Each joint of our underwater arm turns its next link through this part; 24 a year. Depths run from the output face into the joint.

The link has a 40 mm centring recess, 4 deep, four M10 screws on a 62 circle and a slot for one 10 mm dowel on the same circle. The joint's fixed nose starts at depth 15. Inside are a shaft seal 80 × 100 × 10 at 15 to 25 and a crossed-roller bearing 70 × 100 × 13 at 28 to 41. Behind the bearing, a hub with a 26 mm spigot, 4 long, brings the drive through eight M8 screws on a 40 circle.

A 12.7 mm tube is bonded in on the axis, and wires or oil may pass through it. Where none do, a 7/16-20 UNF plug with a 19 mm head closes the middle and mustn't touch the link.

Peak torque is 484 N m, top speed 60°/s. Oil inside, sea outside.

Seal, bearing and link all centre on this part. It is turned from 6061-T6, with the bearing seat, seal track and bore cut in one chucking so that they run true, and the pilot in a second. At 60°/s the 80 mm track moves only 42 mm/s, slow enough for the seal to run on anodised aluminium.

The outer disc is 100 across and 14 thick, which leaves 1 mm to the fixed nose. A 3 mm pilot centres the link, and a 20 mm recess in it hides the plug's head.

Four M10 threads, 19 deep, clamp the link. If the one dowel took the whole torque it would carry 484 / 0.031 = 15.6 kN, or 199 MPa of shear; the screws' friction shares that. The M10 and M8 circles are far enough apart for their drill holes to overlap in depth. The inner end stops 0.1 short of the bearing's face, so the hub clamps the ring.

The part in CadQuery (millimetres):

```python
"""Output flange."""

import cadquery as cq

PITCH = {3: 0.5, 4: 0.7, 5: 0.8, 6: 1, 8: 1.25, 10: 1.5, 12: 1.75, 16: 2, 11.11: 1.27, 15.88: 1.411, 25.4: 1.814}
PORT = 11.11
POWER_PORT = 15.88
HV_PORT = 25.4
PORT_BORE = {PORT: 9.8, POWER_PORT: 14.5, HV_PORT: 23.5}
CONNECTOR = {PORT: (19, 21, 62), POWER_PORT: (22, 26, 62), HV_PORT: (36, 40, 90)}  # first figure: diameter of the round head of that port's plug; the other two aren't used here
PILOT_PLAY = 0.05
TIGHT = 0.012
PIN_TIGHT = 0.03
SIDES = (-1, 1)
OUT_D, OUT_T, OUT_PCD, OUT_PILOT, DOWEL = 100, 14, 62, (40, 3), (10, 20, 11)  # dowel: diameter, length, pressed depth
OUT_SEAL, CROSS, CROSS_Z = (80, 100, 10), (70, 100, 13), 28
CUP_PCD = 40
SENSE_TUBE = (12.75, 9.4)


def ring_of(pcd, count, z=0, start=0, flip=False):
    """Places on a bolt circle; flipped ones look toward -z."""
    way = -1 if flip else 1
    plane = cq.Plane(origin=(0, 0, z), xDir=(1, 0, 0), normal=(0, 0, way))
    return cq.Workplane(plane).polarArray(pcd / 2, way * start, 360, count)


def half_section(*corners):
    """The section of a round piece from (diameter, z) corners; a third number chamfers that corner."""
    spots, points = [cq.Vector(c[0] / 2, c[1]) for c in corners], []
    for k, (corner, spot) in enumerate(zip(corners, spots)):
        points += [spot + (spots[(k + way) % len(spots)] - spot).normalized() * corner[2] for way in SIDES] if len(corner) > 2 else [spot]
    return cq.Workplane("XZ").polyline([(p.x, p.y) for p in points]).close()


def holes(places, d, depth):
    """Holes along each place's -z."""
    return places.circle(d / 2).extrude(-depth)


def tapped(places, size, depth):
    """Blind threads, with the tap drill running on past them."""
    drill = holes(places, round(size - PITCH[size], 1), depth + 2.5 * PITCH[size])
    return holes(places, size, depth).union(drill)


def dowel_holes(places):
    drill = holes(places, DOWEL[0] - 0.2, DOWEL[2] + 2.5)  # the drill runs on past the reamer
    return holes(places, DOWEL[0] - PIN_TIGHT, DOWEL[2] + 1).union(drill)


OUT_BOLTS, OUT_DOWELS = ring_of(OUT_PCD, 4, 0, 45, True), ring_of(OUT_PCD, 1, 0, 0, True)  # a pilot and one dowel, as on an ISO 9409 flange
CUP_SCREWS = 8
CROSS_BACK = CROSS_Z + CROSS[2]

(pilot, proud), seat = OUT_PILOT, CROSS[0] + TIGHT
flange = (
    half_section((CONNECTOR[PORT][0] + 1, -proud), (pilot - PILOT_PLAY, -proud, 0.5), (pilot - PILOT_PLAY, 0), (OUT_D, 0, 1), (OUT_D, OUT_T, 0.5), (OUT_SEAL[0], OUT_T), (OUT_SEAL[0], CROSS_Z, 1), (seat, CROSS_Z),
                 (seat, CROSS_BACK - 0.1, 0.5), (26, CROSS_BACK - 0.1, 0.5), (26, CROSS_BACK - 5), (SENSE_TUBE[0], CROSS_BACK - 5), (SENSE_TUBE[0], 20), (PORT_BORE[PORT], 20), (PORT_BORE[PORT], 12), (PORT, 12), (PORT, 0),
                 (CONNECTOR[PORT][0] + 1, 0))
    .revolve(360, (0, 0, 0), (0, 1, 0))
    .cut(tapped(OUT_BOLTS, 10, 19))
    .cut(dowel_holes(OUT_DOWELS))
    .cut(tapped(ring_of(CUP_PCD, CUP_SCREWS, CROSS_BACK - 0.1, 22.5), 8, 19))
)

result = flange
```
